A drone's battery pack slides forward into a bay and latches at its tail. This is the pack's upper shell. x is forward, z from the ground.

Inside it:
- Three lithium cells, together 52 x 30 x 16.5 mm, standing on the base at z 4.3, x -39 to 13, with 1 mm of foam at each end. They may swell by a tenth in height.
- Connector: 11.6 mm wide where it passes the front wall, up to z 16.9, facing forward at x 19.8.
- Latch: slides down 2.4 mm. It is 12 mm wide and grips the tail wall between x -60.65 and -59.3, with its upper stop at z 21.8. Its hook, 10 mm wide, rises through the top from x -48.1 to -42.6.

Around it:
- The base has upstanding edges from y ±16.6 outward, x -40 to 20, to bond to.
- The bay's roof ledge is at z 23.8. Its keepers reach in over the base's upstanding edges, to y ±16.8.
- People push the pack in without looking, and may pull with 50 N.

Fire safety matters. 50,000 a year.

Lithium cells call for a flame-retardant shell, so it is PC-ABS V0, injection-moulded with 0.9 mm walls. The top is at z 23.4, which clears the ledge by 0.4 mm and leaves 1.7 mm above the cells, a tenth of their height.

The body is 33 mm wide, so its sides meet the base's upstanding edges for bonding. At the front the nose narrows by 3 mm a side over 7 mm, so it leads in between the bay's keepers. The tail widens to 46 mm for the fingers.

A wall at x -40 parts the latch from the cells, so nothing that enters by the latch's openings can touch them. The tail has a slot, open at the bottom, whose upper edge is the latch's stop. A window in the top passes the hook, and a front notch clears the connector. These notches run out to the rim, so the tool opens straight, without slides.

The part in CadQuery (millimetres):

```python
"""Battery case."""

import cadquery as cq

WALL = 0.9
BOSS_DRAFT = 0.6
PLAY = 0.15
POD_W = 100
HEAD_END, HEAD_W = -60.5, 46
HEAD_FRONT = -40
CASE_FRONT = 20
CASE_W = 33
CASE_Z = 3.4
CASE_TOP = 23.4
NOSE_L, NOSE_IN = 7, 3  # the lead-in on the pack's nose
USB_ROOM = 4.6
SOCKET_W = 12
SOCKET_H = 8
LATCH_TOP = 21.8
LATCH_W = 12
HOOK_L = 5.5
LEDGE_T = 1.5
HOOK_PLAY = 0.4
BASE_TOP = CASE_Z + WALL
CORNER_R = 2.5


def pad(x, length, width, z_from, z_to, taper=BOSS_DRAFT):
    """A block of that size at z_from that narrows by its taper toward z_to."""
    return (
        cq.Workplane("XY", origin=(x, 0, z_from))
        .rect(length, width)
        .extrude(z_to - z_from, taper=taper)
    )


def tub(plan, inset):
    """A drafted block on the plan's corner points, with round corners and a round top edge."""
    return (
        cq.Workplane("XY", origin=(0, 0, BASE_TOP))
        .polyline(plan)
        .close()
        .offset2D(-CORNER_R)
        .offset2D(CORNER_R - inset)
        .extrude(CASE_TOP - inset - BASE_TOP, taper=BOSS_DRAFT)
        .faces(">Z")
        .edges()
        .fillet(1.5 - inset)
    )


def head_plan():
    return [
        (HEAD_END, -HEAD_W / 2),
        (HEAD_FRONT, -HEAD_W / 2),
        (HEAD_FRONT, HEAD_W / 2),
        (HEAD_END, HEAD_W / 2),
    ]


def pack_plan(rear):
    side = [(rear, -CASE_W / 2), (CASE_FRONT - NOSE_L, -CASE_W / 2), (CASE_FRONT, NOSE_IN - CASE_W / 2)]
    return side + [(x, -y) for x, y in reversed(side)]


def case_body(inset):
    return tub(head_plan(), inset).union(tub(pack_plan(HEAD_FRONT - 10), inset))


HOOK_BACK = -POD_W / 2 + LEDGE_T + HOOK_PLAY


def case_notches():
    """Ways for the latch at the rear and the socket at the front."""
    latch = pad(HEAD_END - 1, 7.4, LATCH_W + 1.8, BASE_TOP - 1, LATCH_TOP, 2.3)
    socket = pad(CASE_FRONT + 1, 6, SOCKET_W + 1, BASE_TOP - 1, BASE_TOP + SOCKET_H + USB_ROOM + PLAY, 2.2)
    return latch.union(socket)


case = (
    case_body(0)
    .cut(tub(head_plan(), WALL))
    .cut(tub(pack_plan(HEAD_FRONT - WALL), WALL))  # a wall parts the latch from the cells
    .cut(case_notches())
    .cut(pad(HOOK_BACK + HOOK_L / 2, HOOK_L + 1, LATCH_W - 1, LATCH_TOP, CASE_TOP + 1, 0))
)

result = case
```
